This cover closes the upper body of an indoor delivery robot on all four sides. Datum: the floor midway between the drive wheels; sizes in mm.

Below it, the skirt ends 147 up and is about 460 wide there. The deck lies inside its top: 435 × 660, corners of 25 radius, front edge bowed at 2585 radius, surface 315 up. Crates with a 470 wide foot stand on the deck and overhang it; they must not rest on your part. Six plastic fixing blocks, 60 long, sit against its side walls from 297 to 305 up, at 15 and ±270 along. Tyres reach 213 sideways and 177 up.

At the rear, a control panel needs a 220 × 70 window, centred 240 up; its flanges end 337 behind the datum. Its stop button, 40 across and in the middle of the window, stands out through it to 356; the deck and this button come off before the cover does. Stay within 350 front and rear. Wi-Fi aerials work inside. For service it lifts off over a mast with a 204 wide head, which reaches 345 forward. We build 600 a year.

Radio must pass, so metal is out. ABS sheet, 8 mm thick, is vacuum formed into a hollow tool, which gives a true outside face; the wall ends up about 4 mm. Then the top and the rear window are routed.

The shell is 466 mm wide and 691 long, with 40 mm corners and 1° of draft so that it leaves the tool. It begins 151 mm up, 4 mm above the skirt. Two large formed parts never match exactly, and an open gap hides that where a butt joint would show it.

Its top ends at 313 mm, 2 mm below the deck's surface, so overhanging crates pass over it. An 11 mm rim, rounded by 8 mm, turns inward and stiffens the upper edge. The opening inside it is 438 × 663 mm: about 1.5 mm round the deck, and ample for the 204 mm head. That head reaches some 14 mm past the opening's front edge, though, so the shell is raised clear of the deck's frame and moved 40 mm forward before it passes the head. The stop button must be out of its panel first: the window is closed below, and its lower edge would catch the button after 15 mm of lift. At the tyres' height the inner wall is some 15 mm clear of them.

The part in build123d (millimetres):

```python
"""Upper shell."""

import functools
import math
from build123d import *

DECK_Z = 315
SHEET = 2


def tan(degrees):
    return math.tan(math.radians(degrees))


UPPER_WALL = 4
BOW_R = 2600  # the front's curve in plan
TIER_Z = 147
UPPER_Z, UPPER_TOP, UPPER_W, UPPER_FRONT, UPPER_REAR, UPPER_R = TIER_Z + 4, DECK_Z - 2, 466, -345, 346, 40  # it ends above the skirt, so their walls needn't fit
UPPER_DRAFT = 1
RIM_W, RIM_R = 11, 8
RECESS = (UPPER_TOP - UPPER_Z) * tan(UPPER_DRAFT) + RIM_W  # from the shell's foot to its opening for the deck
RAIL_REAR = 315
PANEL_WINDOW = (220, 70)
PANEL_WINDOW_R = 8
PANEL_Z = 240
PANEL = Plane((0, RAIL_REAR + SHEET, PANEL_Z), (1, 0, 0), (0, 1, 0)).location  # its y points down


def plan(half, front, rear, front_r, rear_r, bow=BOW_R):
    """The robot's outline from above: straight sides and rear, a bowed front."""
    corner = front + bow - math.sqrt(bow**2 - half**2)
    with BuildSketch() as outline:
        with BuildLine():
            ThreePointArc((-half, corner), (0, front), (half, corner))
            Polyline((half, corner), (half, rear), (-half, rear), (-half, corner))
        make_face()
        fillet(outline.vertices().group_by(Axis.Y)[-1], rear_r)
        fillet(outline.vertices().group_by(Axis.Y)[0], front_r)
    return outline.sketch


def upper_plan(inset):
    return plan(UPPER_W / 2 - inset, UPPER_FRONT + inset, UPPER_REAR - inset, UPPER_R - inset, UPPER_R - inset, BOW_R - inset)


def deck_opening():
    return upper_plan(RECESS)


@functools.cache
def upper_body(wall=0, below=0):
    """The upper shell's outside as a solid, or with wall the room in it; it runs on below its edge."""
    with BuildPart() as body:
        with BuildSketch(Plane.XY.offset(UPPER_Z - below)):
            add(upper_plan(wall - below * tan(UPPER_DRAFT)))
        extrude(amount=UPPER_TOP - wall - UPPER_Z + below, taper=UPPER_DRAFT)
        fillet(body.faces().sort_by(Axis.Z)[-1].edges(), RIM_R - wall)
    return body.part


with BuildPart() as shell:
    add(upper_body())
    add(upper_body(UPPER_WALL, 1), mode=Mode.SUBTRACT)
    with BuildSketch(Plane.XY.offset(UPPER_TOP)):
        add(deck_opening())
    extrude(amount=-RIM_R, mode=Mode.SUBTRACT)
    with BuildSketch(Plane(PANEL)):  # window for the switch panel
        RectangleRounded(*PANEL_WINDOW, PANEL_WINDOW_R)
    extrude(amount=50, mode=Mode.SUBTRACT)

result = shell.part
```
